- Function: the metal middle of a brake's friction disc. The disc is pressed hot round it, and the hub passes the torque to the rotor.
- Rotor: a steel hexagon, 19 mm across flats. The disc must slide along it by a few tenths of a millimetre each time the brake opens.
- Disc: phenolic, 3.5 mm thick when finished. Its rubbing ring lies between 46 and 56 mm diameter.
- The plates on both sides must touch only that ring, never the hub.
- Torque: 3.8 N m, either way, with some rattle as the drive reverses.
- Dry, up to 100 °C. 6,000 a year.

Phenolic alone would chip on the hexagon's corners as the drive reverses. A steel hub takes that contact: C45, stamped from 3 mm sheet, with its hexagon broached. A phosphate coat gives the phenolic something to grip.

At 3 mm the hub lies 0.25 mm below the rubbing face on each side, so it stays clear of both plates until the lining has worn that far.

The hexagon is 19.1 mm across flats. The 0.1 mm of play lets the disc slide and keeps the rattle small.

The outside is 38 mm, which leaves a 4 mm band of phenolic inside the rubbing ring. Six round notches, 3.5 mm deep, key the two together. They share about 3.8 N m / 17 mm = 220 N, which is only some 3.5 MPa on the phenolic. Their corners are rounded to 1.5 mm so that they don't start cracks, and at least 4.4 mm of steel remains between notch and hexagon.

The part in build123d (millimetres):

```python
"""Disc hub."""

from build123d import *

HEX = 19
DISC_HUB_D, DISC_WEB, DISC_KEY_D, HEX_PLAY = 38, 3, 7, 0.1  # the steel hub that is moulded into the disc
CUT = Mode.SUBTRACT


def sharp(sketch):
    """The corners of a sketch whose edges aren't tangent."""
    def tangents(corner):
        return [e % end for e in sketch.edges() for end in (0, 1) if (e @ end - Vector(corner)).length < 0.001]
    return [v for v in sketch.vertices() if abs(Vector.dot(*tangents(v))) < 0.9999]


def disc_hub_blank():
    """Six notches key it into the disc."""
    with BuildSketch() as blank:
        Circle(DISC_HUB_D / 2)
        with PolarLocations(DISC_HUB_D / 2, 6, 30):
            Circle(DISC_KEY_D / 2, mode=CUT)
        fillet(sharp(blank.sketch_local), 1.5)
    return blank.sketch


with BuildPart() as hub:
    with BuildSketch():
        add(disc_hub_blank())
        RegularPolygon((HEX + HEX_PLAY) / 2, 6, major_radius=False, mode=CUT)
    extrude(amount=DISC_WEB / 2, both=True)

result = hub.part
```
